A robot vacuum backs up to its dock, and this short horizontal pipe carries the dust from a rubber funnel to a flexible bellows, giving way as the robot arrives. Measure along its axis from the shoulder inside the funnel, inwards. The funnel's neck has a 26.4 mm bore, is 4.5 mm long and opens to a 25 mm throat. The bellows' cuff has a 27.1 mm bore and sits from 22.5 to 28.5 mm. Two open saddles of 28.3 mm bore support the pipe at 9.5 and 19 mm. The pipe passes through the housing in an arch 28.5 mm wide. The housing's inner wall, at 11 mm, must stop it 2 mm forward of this position, and two posts at 30.5 mm, 23 mm to either side, must stop it 3 mm back. A spring of 6 mm inside and 7 mm outside diameter presses from each post with about 1.3 N at 15.4 mm length. Hair and grit pass through. We need 60,000 a year.

The pipe has to slide, seal at both ends and take two springs, so I mould it in ABS as one piece.

It is 28.5 mm long and 27.8 mm across at both ends, so the funnel stretches by 1.4 mm and the cuff by 0.7 mm; both grip without clamps. The outside swells slightly towards the middle for draft and is 28.0 mm in the saddles, which leaves 0.3 mm of play. The bore tapers from 25 mm at the funnel to 24 mm at the bellows, so one core pin draws out forwards. The wall is 1.4 mm at its thinnest.

A flange 57 × 11 mm and 2 mm thick has its front face at 13.1 mm. It meets the housing after 2 mm and takes the springs on its back. A peg of 3.6 mm runs inside each spring. It keeps the spring in line, and its tip meets the post after 3 mm, before the coils close.

The part in build123d (millimetres):

```python
"""Nozzle pipe. Its axis lies along y, with +y inwards; the funnel's shoulder, from which the brief measures, is at y = -70.5."""

import math
from build123d import *

ADD = Mode.ADD
CUT = Mode.SUBTRACT
SIDES = (1, -1)  # left, right


def pairs(*places):
    """Each place on the left and on the right."""
    return [(side * x, y) for x, y in places for side in SIDES]


WALL = 2
DRAFT = 0.6
RIB_R = 0.6
RECESS_Y = -63
NOZZLE_D = 28
NOZZLE_BORE = 25
NOZZLE_FLOAT = (-2, 3)
NOZZLE_EAR_X, NOZZLE_EAR_Y, NOZZLE_SEAT_Y, BELLOWS_Y = 23, -57.4, -40, (-48, -21)


def oblong(size, *places, turn=0, grow=0):
    with BuildSketch() as outline:
        with Locations(*(places or [(0, 0)])):
            SlotOverall(size[0] + 2 * grow, size[1] + 2 * grow, rotation=turn)
    return outline.sketch


def poly(*points):
    """A polygon; a third number rounds that corner."""
    corners = [point[:2] for point in points]
    turning = sum(a[0] * b[1] - a[1] * b[0] for a, b in zip(corners, corners[1:] + corners[:1]))
    with BuildSketch() as outline:
        Polygon(*(corners if turning > 0 else corners[::-1]), align=None)
        for x, y, r in (point for point in points if len(point) == 3):
            fillet(outline.vertices().sort_by_distance((x, y))[0], r)
    return outline.sketch


PLANES = {"z": (Plane.XY, 1), "x": (Plane.YZ, 1), "y": (Plane.XZ, -1)}


def slab(outline, start, end, mode=ADD, along="z", draft=0):
    """An extrusion."""
    plane, sense = PLANES[along]
    way = plane.z_dir * sense * math.copysign(1, end - start)
    extrude(plane.offset(sense * start) * outline, amount=abs(end - start), dir=way, taper=draft, mode=mode)


def turned(profile, places=((0, 0),), mode=ADD, along="z", arc=(0, 360)):
    """A profile of (radius, level) revolved at each place."""
    plane, sense = PLANES[along]
    with BuildPart() as body:
        revolve(Plane.XZ.rotated((0, 0, arc[0])) * poly(*((r, sense * level, *corner) for r, level, *corner in profile)), Axis.Z, arc[1] - arc[0])
    with Locations(*(plane.location * Pos(*at) for at in places)):
        add(body.part, mode=mode)


def posts(d, places, root, tip, mode=ADD, along="z", draft=DRAFT, floor=None):
    """Drafted pins, or cored holes, of diameter d at the tip. Where the level of a floor is given, they are rounded into it."""
    r = d / 2 + math.tan(math.radians(draft)) * abs(tip - (root if floor is None else floor))
    foot = [(r, root)] if floor is None else [(r + RIB_R + 0.05, root), (r + RIB_R + 0.05, floor), (r, floor, RIB_R)]
    turned([(0, root), *foot, (d / 2, tip), (0, tip)], places, mode, along)


NOZZLE_FRONT = RECESS_Y - 7.5

back, tail, centre = NOZZLE_EAR_Y + WALL, BELLOWS_Y[0] + 6, [(0, 0)]
with BuildPart() as pipe:
    posts(NOZZLE_D - 0.2, centre, NOZZLE_EAR_Y, NOZZLE_FRONT, along="y")
    posts(NOZZLE_D - 0.2, centre, NOZZLE_EAR_Y, tail, along="y")
    slab(oblong((2 * NOZZLE_EAR_X + 11, 11)), NOZZLE_EAR_Y, back, along="y")
    posts(3.6, pairs((NOZZLE_EAR_X, 0)), back, NOZZLE_SEAT_Y - NOZZLE_FLOAT[1], along="y")
    posts(NOZZLE_BORE - 1, centre, NOZZLE_FRONT, tail, CUT, "y", 1)

result = pipe.part
```
